At the end of a jib the rope turns down over a last sheave. A pair of these parts holds it. Distances are from the arm tube's end face (beyond it) and its underside (up).

- Arm: tube 60 wide and 80 high; one part on each side, welded.
- Sheave: 88 mm in diameter, on an M12 axle 60 beyond, 75 up. A slack rope must stay in its groove.
- Rope pull: up to 600 N, hanging 100 beyond.
- Guide block between the pair: M5 screws from outside, 50 and 78 beyond, 10 up.
- Front cover: M5 screws from outside, 112 beyond, 45 and 110 up.
- Lid on top, underside 130 up: M3 screws from above, 20 behind the tube's end and 90 beyond.
- 50 a year.

Strength is no question: 600 N at 100 mm is 60 N m, on two plates 130 high. Threads set the thickness instead. At 6 mm the plate takes M5 for the cover, and its top edge still takes M3 for the lid. I cut it from S235 by laser, then drill and tap.

The plate overlaps the tube by 200 mm for long welds, and slopes up to its full height within that length. It ends 125 beyond the tube, so it covers the sheave's rim, which reaches 104.

The axle hole is 12.5. Above it a 6 mm hole takes a pressed cross pin, 48 from the axle: the sheave's 44, the pin's 3, and a gap of 1, too small for the rope to jump. The guide block's screws pass through 5.5 holes. Both cheeks are the same flat piece.

The part in FreeCAD (millimetres):

```python
"""Tip cheek. The arm tube ends at x = 930, and its underside lies at z = 2760; x points beyond the tube and z up."""

import math
import FreeCAD as App
import Part
from FreeCAD import Vector

CLEAR = {3: 3.4, 4: 4.5, 5: 5.5, 6: 6.6, 8: 9, 10: 11, 12: 13.5, 16: 17.5}
OUTER_L = 1030
OUTER_SECTION = (60, 80)
OUTER_Z = 2800
ROPE_D = 4
ROPE_Z = 2875
SHEAVE_D = 88
SHEAVE_ROOT = 76
SHEAVE_R = (SHEAVE_ROOT + ROPE_D) / 2
KEEPER_D = 6  # a pin 1 clear of the sheave keeps a slack rope in its groove
KEEPER_R = (SHEAVE_D + KEEPER_D) / 2 + 1
TIP_T = 6
TIP_TOP = 2890
TIP_END = 25
TIP_SCREWS = [(OUTER_L + 12, z) for z in (2805, 2870)]
TIP_LID_SCREWS = (OUTER_L - 120, OUTER_L - 10)
DOWN = Vector(0, 0, -1)


def polar(r, degrees):
    return r * math.cos(math.radians(degrees)), r * math.sin(math.radians(degrees))


def outline(y, *points):
    """A face at y through rounded corners (x, z, radius)."""
    spots, runs = [Vector(p[0], y, p[1]) for p in points], []
    for k, (_, _, r) in enumerate(points):
        back = (spots[k - 1] - spots[k]).normalize()
        on = (spots[(k + 1) % len(spots)] - spots[k]).normalize()
        half = back.getAngle(on) / 2
        reach = r / math.tan(half)
        middle = (back + on).normalize() * (r * (1 / math.sin(half) - 1))
        runs.append((spots[k] + back * reach, spots[k] + middle, spots[k] + on * reach))
    edges = []
    for run, following in zip(runs, runs[1:] + runs[:1]):
        edges.append(Part.Arc(*run).toShape())
        edges.append(Part.LineSegment(run[-1], following[0]).toShape())
    return Part.Face(Part.Wire(edges))


def holes(d, *places):
    """Cutters for round holes through the cheek at (x, z)."""
    return [Part.makeCylinder(d / 2, 2 * TIP_T, Vector(x, -TIP_T, z), Vector(0, 1, 0)) for x, z in places]


def bore(d, start, way, depth):
    return Part.makeCylinder(d / 2, depth, start, way)


def keeper(sheave, angle):
    return tuple(a + b for a, b in zip(sheave, polar(KEEPER_R, angle)))


OUTER_BOTTOM, OUTER_TOP = OUTER_Z - OUTER_SECTION[1] / 2, OUTER_Z + OUTER_SECTION[1] / 2
TIP_SHEAVE = (OUTER_L - SHEAVE_R, ROPE_Z - SHEAVE_R)
GUIDE_SCREWS = [(OUTER_L - 22, OUTER_BOTTOM + 10), (OUTER_L - 50, OUTER_BOTTOM + 10)]
TIP_KEEPER = keeper(TIP_SHEAVE, 70)

cheek = outline(
    TIP_T / 2,
    (OUTER_L - 300, OUTER_BOTTOM, 5),
    (OUTER_L + TIP_END, OUTER_BOTTOM, 5),
    (OUTER_L + TIP_END, TIP_TOP, 5),
    (OUTER_L - 175, TIP_TOP, 60),
    (OUTER_L - 300, OUTER_TOP + 12, 10),
).extrude(Vector(0, -TIP_T, 0))

cutters = holes(12.5, TIP_SHEAVE)
cutters += holes(KEEPER_D, TIP_KEEPER)
cutters += holes(5, *TIP_SCREWS)
cutters += holes(CLEAR[5], *GUIDE_SCREWS)
for x in TIP_LID_SCREWS:
    cutters.append(bore(3, Vector(x, 0, TIP_TOP), DOWN, 7))

result = cheek.cut(cutters)
Part.show(result)
```
